Slim posts hold a plastic side wall above the thin floor of a ball-collecting robot. Other robots knock against that wall, and the floor must not dent or tear where the posts stand. This part goes under each post and again under the floor, above the screw's head.

- Floor: aluminium sheet, 3 mm, with a 5.5 mm hole.
- Post: 12.7 mm across, tapped M5 to a depth of 13 mm.
- Screw: M5 x 20, from below.
- Knock: 100 N sideways, 128 mm above the floor, shared by two posts.
- Quantity: 16 a year.

Each post puts 50 N × 128 mm = 6,400 N mm into the floor. On its foot, 6.35 mm in radius, the post pulls its screw with about 1,000 N, and alone it would press its edge into the sheet. A disc of 25 mm can't lower that pull, but it spreads the pressure over almost four times the area.

The same disc serves above and below, so the sheet is clamped between two equal faces. It is 3 mm thick, as stiff as the floor itself. The stack is then 9 mm and the screw enters the post by 11 mm, short of the thread's end.

The disc and its 5.5 mm hole are cut by laser from 5052 sheet. The same alloy as a usual sheet floor avoids a couple of unlike metals.

The model, in CadQuery:

```python
"""Post washer."""

import cadquery as cq

SHEET = 3
M3 = 3
M4 = 4
M5 = 5
M6 = 6
M8 = 8
NO_10 = 4.83
FREE = {M3: 3.4, M4: 4.5, M5: 5.5, M6: 6.6, M8: 8.4, NO_10: 5.1}
POST_WASHER_D = 25                          # they spread a knock on a wall into the floor


result = (
    cq.Workplane("XY")
    .circle(POST_WASHER_D / 2)
    .circle(FREE[M5] / 2)
    .extrude(SHEET)
)
```
